This is the moving rod of an electric cylinder, between its piston and the end piece that takes the tool. Datum: the end of the piston's neck. There the piston has a 57 mm seat 4.5 mm deep, then an M56 x 1.5 thread down to 21 mm. The end piece shoulders at +306 mm, with a 49 mm pilot 4 mm long and an M48 x 2 spigot 26 mm long. Outside, the part runs in a bronze bushing and a wiper for 63 mm; at the end of travel the bushing begins at +6 mm. Inside, a 40 mm screw comes and goes, steadied by a 45.6 mm plastic guide, and air must follow it. Thrust is 34 kN both ways, each joint is preloaded to about 40 kN, and the air is dusty. 300 a year.

The rod slides on both surfaces, so I start from honed C45 tube with a 46 mm bore, which leaves the guide 0.4 mm. Both ends are turned and threaded; the outside, 62.9 mm, is ground and hard chromed for bushing and wiper.

Each joint has a plain pilot beside its thread, 56.96 mm at the piston and a 49 mm seat at the top. The pilots centre the rod, which threads alone would not do, and the shoulders set it square.

The weakest section is the relief behind the lower thread, 53.7 mm over the 46 mm bore, 603 mm². Preload and a full pull added together give 74,000 / 603 = 123 MPa.

One 3 mm hole at +3.5 mm lets air in. Its upper edge is at 5 mm, so at the end of travel it stops 1 mm short of the bushing.

The part in CadQuery (millimetres):

```python
"""Push rod."""

import cadquery as cq

LEAD_IN = 0.8  # chamfer at bores and spigots
CLOSE_PLAY = 0.04
ROD_D, ROD_PLAY = 63, 0.1
ROD_L = 306
ROD_BORE, ROD_THREAD, ROD_SPIGOT, ROD_RELIEF_D, RELIEF = 46, 56, 21, 53.7, 2.5
ROD_PILOT_D, END_PILOT_D, PILOT_L, PILOT_ROOM, PILOT_LEAD = 57, 49, 4, 0.5, 0.5  # a plain pilot centres each of the rod's threads
VENT_D, VENT_AT = 3, 3.5  # lets air into the rod as the screw leaves it; it stops short of the bushing
END_THREAD = 48
END_TAPPED = 30


def chamfered(rows):
    """Rows of (diameter, z) or (diameter, z, chamfer) as corner points (radius, z)."""
    corners, points = [cq.Vector(row[0] / 2, row[1]) for row in rows], []
    for k, row in enumerate(rows):
        here = corners[k]
        if len(row) == 2:
            points.append(here)
        else:
            points += [here + (other - here).normalized() * row[2] for other in (corners[k - 1], corners[(k + 1) % len(rows)])]
    return [(p.x, p.y) for p in points]


def pilot_seat_rows(pilot, size, face):
    """The mouth of a thread that opens upward: a lead-in, the pilot's seat, and a cone down to the thread."""
    floor = face - PILOT_L - PILOT_ROOM
    return [(pilot, face, PILOT_LEAD), (pilot, floor), (size, floor - (pilot - size) / 2)]


outside, pilot, relief = ROD_D - ROD_PLAY, ROD_PILOT_D - CLOSE_PLAY, -PILOT_L - RELIEF
section = chamfered([
    (ROD_BORE, -ROD_SPIGOT, LEAD_IN), (ROD_THREAD, -ROD_SPIGOT, 1.2), (ROD_THREAD, relief), (ROD_RELIEF_D, relief), (ROD_RELIEF_D, -PILOT_L),
    (pilot, -PILOT_L, PILOT_LEAD), (pilot, 0), (outside, 0), (outside, ROD_L, LEAD_IN), *pilot_seat_rows(END_PILOT_D, END_THREAD, ROD_L),
    (END_THREAD, ROD_L - END_TAPPED), (ROD_BORE, ROD_L - END_TAPPED),
])
rod = cq.Workplane("XZ").polyline(section).close().revolve(360, (0, 0, 0), (0, 1, 0))
vent = cq.Workplane("XZ", origin=(0, 0, VENT_AT)).circle(VENT_D / 2).extrude(-ROD_D / 2)

result = rod.cut(vent)
```
